A belt under a vehicle's lifting carriage must be shielded from loose cables and fingers. Datum: the vehicle's centre, x forward, y sideways; heights from the tops of two rails.

- Rails: 6 mm wide, centred at y ±107, with M3 threads at x ±100.
- Four lift nuts, 54 mm across, stay at least 24 mm up at (±135, ±68), on 20 mm screws. The cover must lift off past them. Under each nut turns a belt pulley, 52 mm across and 6 mm down, with a 27 mm hub that rises 3 mm.
- Two guide feet, 50 mm across, rise 8 mm at (0, ±60).
- Two screw heads, 10 mm across, are level with the rails at (176, ±41) and need a key.
- A camera bracket, 68 mm along x and 48 mm across, passes through the centre.
- Motor leads cross at x 55 to 65 and must be tied down.
- The battery begins at x −174, the next cover at x 205.
- Only hand and cable loads. 300 a year.

Everything the cover meets comes up from below, so a flat plate with openings will do, with guards over those for the nuts, and needs no folds. It is 2 mm 5052 aluminium, 374.5 × 226 mm, laser-cut, then tapped for the guards' screws. At this light load, a thicker plate would only add weight.

The openings are the neighbours' sizes plus 3 mm in diameter: 57 mm for the nuts, 53 mm for the guide feet and 13 mm for the screw heads. The camera's opening, 74 × 54 mm, leaves 3 mm all round. The narrowest strip between two openings, from a screw head's to a guard's thread, is 5.1 mm.

The plate alone would not keep fingers or cables out at the four nut openings. The nuts stay above it, so each opening leaves a 15 mm gap round the pulley's hub, with the turning pulley 6 mm below the plate. Each opening therefore has four M3 threads, 28 mm from its centre in x and in y, for a 2 mm guard plate on top: 66 mm square, with a 30 mm bore, in two halves held by countersunk screws. That leaves 1.5 mm round the hub, and the halves come off before the cover is lifted. The four guards are separate pieces, asked for with this cover, and the belt must not run without them. Their tops are 4 mm above the rails. The camera's cable crosses one of them at x −110, with its underside at 3.5 mm, so its designer is asked to run it 1 mm higher.

Four M3 screws hold the plate to the rails. Its rear edge stays 4 mm from the battery, and its front edge 0.5 mm from the next cover. Three pairs of slots, at x 48 and 72, straddle the crossing leads, so a cable tie can pass under the plate and round them.

CAD program (CadQuery, mm):

```python
"""Belt cover. Lies on the rails, and lifts off over the lead nuts."""

import cadquery as cq

SKIN = 2
PLATE = 6
CLEAR = {2.5: 2.9, 3: 3.4, 4: 4.5, 5: 5.5, 6: 6.6, 8: 9}
HEAD = {2.5: 4.5, 3: 5.5, 4: 7, 5: 8.5, 6: 10, 8: 13}
RAIL_Y = 104
COVER_REAR = -170
COVER_SPLIT = 205
COVER_WIDTH = 226
COVER_ROOM = 3
COVER_SCREW_XS = (-100, 100, 225, 290)
COVER_TIE_X, COVER_TIES = 60, (24, 90)  # slots for the ties of the right wheel's leads
SCREW_X = 135
SCREW_Y = 68
PULLEY_D = 46.6
BELT_BACK = 1.8
IDLER_D = 32
BELT_OUT = PULLEY_D / 2 + BELT_BACK
IDLER_X = SCREW_X + BELT_OUT + IDLER_D / 2
IDLER_Y = BELT_OUT + IDLER_D / 2
NUT_FLANGE_D = 54
PULLEY_GUARD_SCREWS = 56  # a square round each nut's opening, for a guard in two halves
GUIDE_Y = 60
FOOT_D = 50
CAMERA_BRACKET_HALF = 32
CAMERA_BRACKET_WIDTH = 48


def grid(pitch, x=0, y=0):
    """The corners of a rectangle (or of a square of that side) about x, y."""
    a, b = pitch if isinstance(pitch, tuple) else (pitch, pitch)
    return [(x + i * a / 2, y + j * b / 2) for i in (-1, 1) for j in (-1, 1)]


COVER_HOLES = [(x, side * (RAIL_Y + PLATE / 2)) for x in COVER_SCREW_XS for side in (-1, 1)]
LIFT_SCREWS = grid((2 * SCREW_X, 2 * SCREW_Y))
PULLEY_GUARD_HOLES = [point for x, y in LIFT_SCREWS for point in grid(PULLEY_GUARD_SCREWS, x, y)]
GUIDES = [(0, -GUIDE_Y), (0, GUIDE_Y)]
IDLERS = [(IDLER_X, -IDLER_Y), (IDLER_X, IDLER_Y)]


def rounded_plate(start, end, width):
    return (
        cq.Workplane("XY")
        .center((start + end) / 2, 0)
        .rect(end - start, width)
        .extrude(SKIN)
        .edges("|Z")
        .fillet(3)
    )


start, end = COVER_REAR, COVER_SPLIT - 0.5
camera_half = CAMERA_BRACKET_HALF + SKIN + COVER_ROOM
camera_opening = rounded_plate(-camera_half, camera_half, CAMERA_BRACKET_WIDTH + 2 * COVER_ROOM)

cover = (
    rounded_plate(start, end, COVER_WIDTH)
    .cut(camera_opening)
    .faces(">Z")
    .workplane(origin=(0, 0, 0))
    .pushPoints([(x, y) for x, y in COVER_HOLES if start < x < end])
    .hole(CLEAR[3])
    .pushPoints(LIFT_SCREWS)
    .hole(NUT_FLANGE_D + COVER_ROOM)
    .pushPoints(GUIDES)
    .hole(FOOT_D + COVER_ROOM)
    .pushPoints(IDLERS)
    .hole(HEAD[6] + COVER_ROOM)
    .pushPoints(PULLEY_GUARD_HOLES)
    .hole(3)  # M3 threads, drawn at their outer diameter
    .faces(">Z")
    .workplane(origin=(COVER_TIE_X, 0, 0))
    .rarray(*COVER_TIES, 2, 3)
    .slot2D(7, 3, 90)
    .cutThruAll()
)

result = cover
```
